- Job: carry the light of four status lamps on a circuit board up to the roof of a small home robot.
- Datum: the board's upper face, in the middle of the lamp row. Z is up.
- Lamps: four in a row across the robot, 4.4 mm apart. Keep 1 mm free above the board for them.
- Roof: four vertical round holes of 1.5 mm over the lamps. They open inside in a flat seat, 4 x 17.6 mm, about 8 mm above the board.
- Outer skin: about 11.4 mm above the board at the row, falling to the rear at roughly 25°. The lights should end flush with it.
- It goes in from below before the board is fitted, and must stay when the board is removed.
- Dry rooms, no load. 30,000 a year.

Four separate pipes would mean four small pieces to place in each robot, so I join them by one bar and mould the set in clear PC. The bar is 3 x 16.6 x 1.2 mm and lies against the flat seat, where it is glued; that sets the height of all four at once.

Above the bar, pins of 1.3 mm at the root leave 0.1 mm all round there in the 1.5 mm holes for glue. Their tips are cut to the slope of the roof, so they end flush. Below it, legs of 1.8 mm at the tip reach down to 1.2 mm above the board, clear of the lamps. They are wider than the pins to catch more light, and grow toward the bar with 1° of draft.

The mould parts through the bar, with pins on one side and legs on the other. The pins are up to 3.7 mm long, and without draft they could stick or scuff as they leave the mould. So they taper by 0.5°, from 1.3 mm at the bar to about 1.24 mm at the tip, where the gap grows to 0.13 mm; the glue fills the difference. The bar lets a little light cross to the neighbouring lamps; I accept that for status lights.

CAD program (CadQuery, mm):

```python
"""Roof light. Four light pipes on one bar.

X forward, Z up, origin on the floor under the robot; the brief's datum lies at (-37.3, 0, 51.6).
"""

from math import radians, sqrt, tan
import cadquery as cq

DRAFT = 1
PIN_DRAFT = 0.5
GLUE = 0.2  # play of a glued pin, at its root
ROOF_Z = 64.2
CROWN = 1.3
ROOF_ARC_X, ROOF_R = -4, 118
HUMP_ROWS = [(-52, 54.6, 10.6, 58), (-40, 61.7, 11, 54), (-27, 67.1, 11.3, 45), (-12, 70.8, 11.5, 38), (4, 72.9, 11.6, 36), (21, 73.9, 11.6, 35), (40, 74.1, 11.6, 35)]
HUMP_CROWN, HUMP_R, HUMP_SINK = 0.6, 2.6, 4.5
LIGHT_X, LIGHT_PITCH, LIGHTS, LIGHT_D = -37.3, 4.4, 4, 1.5
BOARD_T = 1.2
MAIN_Z = 50.4
LIGHT_BAR = (3, 1.2)
LIGHT_LEG = 1.8
FAR = 120
ROOF_LIGHTS = [(LIGHT_X, (k - (LIGHTS - 1) / 2) * LIGHT_PITCH) for k in range(LIGHTS)]
MAIN_TOP = MAIN_Z + BOARD_T


def slope(angle):
    return tan(radians(angle))


def posts(spots, root, tip, d, draft):
    """Round bosses, or the pins that core holes: d across at the tip, drafted toward the root."""
    height = abs(tip - root)
    cone = cq.Solid.makeCone(
        d / 2 + height * slope(draft),
        d / 2,
        height,
        dir=cq.Vector(0, 0, 1 if tip > root else -1),
    )
    return (
        cq.Workplane("XY", origin=(0, 0, root))
        .pushPoints(spots)
        .eachpoint(lambda loc: cone.moved(loc), True)
        .combine()
    )


def roof_z(x):
    """Height of the roof on the centreline."""
    return ROOF_Z + CROWN - ROOF_R + sqrt(ROOF_R**2 - min(x - ROOF_ARC_X, 0) ** 2)


def hump():
    sections = []
    for x, top, half, lean in HUMP_ROWS:
        edge_z, foot_z = top - HUMP_CROWN, min(roof_z(x), top) - HUMP_SINK
        foot_y = half + (edge_z - foot_z) * slope(lean)
        outline = (
            cq.Workplane("YZ", origin=(x, 0, 0))
            .moveTo(-half, edge_z)
            .lineTo(-foot_y, foot_z)
            .lineTo(foot_y, foot_z)
            .lineTo(half, edge_z)
            .threePointArc((0, top), (-half, edge_z))
            .close()
        )
        sections.append(outline.val().fillet2D(HUMP_R, outline.vertices(">Z").vals()))
    return cq.Workplane(obj=cq.Solid.makeLoft(sections))


def hump_z(body, x, y):
    """Height of the hump's top."""
    line = cq.Edge.makeLine(cq.Vector(x, y, 0), cq.Vector(x, y, FAR))
    return line.intersect(body.val()).BoundingBox().zmax


roof_hump = hump()
top = round(hump_z(roof_hump, LIGHT_X, 0) - 3.4, 1)
pin_tip_d = LIGHT_D - GLUE - 2 * (ROOF_Z + 2 - top) * slope(PIN_DRAFT)  # before the roof's slope cuts the pins

pins = posts(ROOF_LIGHTS, top, ROOF_Z + 2, pin_tip_d, PIN_DRAFT).intersect(roof_hump)
legs = posts(ROOF_LIGHTS, top - LIGHT_BAR[1], MAIN_TOP + 1.2, LIGHT_LEG, DRAFT)

result = (
    cq.Workplane("XY", origin=(LIGHT_X, 0, top - LIGHT_BAR[1]))
    .rect(LIGHT_BAR[0], LIGHTS * LIGHT_PITCH - 1)
    .extrude(LIGHT_BAR[1])
    .edges("|Z")
    .fillet(0.8)
    .union(pins)
    .union(legs)
)
```
